Covers the raw upper edge of a rover's nose panel, where hands reach in and cables hang over.

- The edge: 1.2 mm painted aluminium, straight. It rises 128 mm over a horizontal run of 261.6 mm, so it slopes at 26.1°.
- Both ends of the cover must stand plumb once it is fitted.
- On the panel's inner face a thin lining begins 7 mm below the edge, measured square to it.
- The panel has no holes along this edge, and none may be added.
- The left and right panels are mirror images. One rover a year needs one cover for each.
- Load: a hand leaning on it. Outdoors, sun and dust.

A channel pushed over the edge does the job, and glue holds it, since the panel may not be drilled. Two pieces a year don't pay for an extrusion die, so I print them in PA12 powder.

The length follows the slope: √(261.6² + 128²) = 291 mm. The section is 5.2 mm wide and 7.4 mm high, with 1 mm rounds on its long outer edges for the hand. The groove is 1.7 mm wide and about 4.6 mm deep. The legs are 1.75 mm thick and reach 4.5 mm down, short of the lining at 7 mm.

The groove's width allows for paint and printing. Paint of about 0.06 mm a side makes the sheet 1.32 mm thick, and a printed groove can come out 0.3 mm narrow. A 1.4 mm groove could so shrink to 1.1 mm, too little for the sheet; 1.7 mm leaves 1.4 mm at worst. Printed to size, it leaves 0.19 mm a side, so the glue must be a gap-filling one.

The ends are cut 26.1° off square, so they stand plumb on the slope. The section is symmetrical about the sheet, so the same piece fits the left and the right panel.

The part in CadQuery (millimetres):

```python
"""Side edging. A channel along x over a side's sloping edge, its ends cut plumb; it serves left and right."""

import math
import cadquery as cq

FRONT = -280
TOP = 553
SHEET = 1.2
WALL_FACE = FRONT - SHEET
NOSE_Y, NOSE_HALF, NOSE_ROOT, NOSE_TOP = -550, 133, 190, 425

NOSE_BACK = WALL_FACE - SHEET
NOSE_SIDE_L = math.dist((NOSE_HALF, NOSE_Y), (NOSE_ROOT, NOSE_BACK))
SLOPE_FROM, SLOPE_TO = 6, NOSE_SIDE_L - 6  # the top edge rises between these, along the side
SLOPE = math.degrees(math.atan2(TOP - NOSE_TOP, SLOPE_TO - SLOPE_FROM))

long, lean = math.hypot(SLOPE_TO - SLOPE_FROM, TOP - NOSE_TOP), math.tan(math.radians(SLOPE))

# room for paint, glue and a groove that prints narrow
groove = (
    cq.Workplane("XY")
    .box(long + 10, 5.09, SHEET + 0.5, centered=(False, False, True))
    .translate((-5, -5, 0))
)

edging = (
    cq.Workplane("XY")
    .workplane(offset=-2.6)
    .polyline([(end + y * lean, y) for end, y in ((0, -4.5), (long, -4.5), (long, 2.9), (0, 2.9))])
    .close()
    .extrude(2 * 2.6)
    .edges("|X")
    .fillet(1)
    .cut(groove)
)

result = edging
```
